A robot's pedestal is covered by a sheet drum in two halves. Their edges would gape and rattle at the two seams, so each seam is to be tied from inside.

- Drum: 616 mm outside, sheet 1.9 mm thick, with a gap of about 2 mm at each seam.
- Each half has one 6.6 mm hole at each seam, 3° from it and 380 mm above the floor, for an M6 x 8 button screw put in from outside.
- No one can reach inside to hold a nut.
- Behind one seam a cast post reaches out to 293 mm from the drum's axis.
- Load: knocks and leaning only.
- The part must match a black cover and not rust indoors.
- Two per robot, 2,000 a year.

With no access from inside, the strap itself must hold the threads. That sets its thickness. An M6 x 8 screw passes 1.9 mm of drum and has 6.1 mm left, so 6.35 mm plate of S235 uses all of that thread and the screw doesn't stick out behind.

The blank is laser-cut and curved to the drum's inner radius of 306.1 mm, so it pulls both edges onto one circle and leaves no step at the seam. Its inner face is then at 299.75 mm, nearly 7 mm clear of the post.

It is 30 mm high and spans 12°, about 64 mm. The two M6 threads lie 3° either side of the seam, 16 mm from it and as far from the strap's ends. Black powder coat matches the drum.

CAD program (OpenSCAD, mm):

```openscad
// Seam strap.

$fn = 96;

SHEET = 1.9;
DRUM_D = 616;
// ties each seam; the last two in degrees
STRAP_Z = 380;
STRAP_H = 30;
STRAP_T = 6.35;
STRAP_ARC = 12;
STRAP_SCREW = 3;
STRAP_THREAD = 6;

eps = 0.1;

module drum_wall(angle, d, z) {
    rotate([0, 0, angle])
        translate([d / 2, 0, z])
            rotate([0, 90, 0])
                children();
}

module strap_threads() {
    depth = STRAP_T + 0.1;
    for (side = [1, -1])
        drum_wall(side * STRAP_SCREW, DRUM_D - 2 * SHEET, STRAP_Z)
            translate([0, 0, -depth])
                cylinder(d = STRAP_THREAD, h = depth + eps);
}

module strap() {
    difference() {
        rotate([0, 0, -STRAP_ARC / 2])
            rotate_extrude(angle = STRAP_ARC, $fn = 1440)
                translate([DRUM_D / 2 - SHEET - STRAP_T, STRAP_Z - STRAP_H / 2])
                    square([STRAP_T, STRAP_H]);
        strap_threads();
    }
}

strap();
```
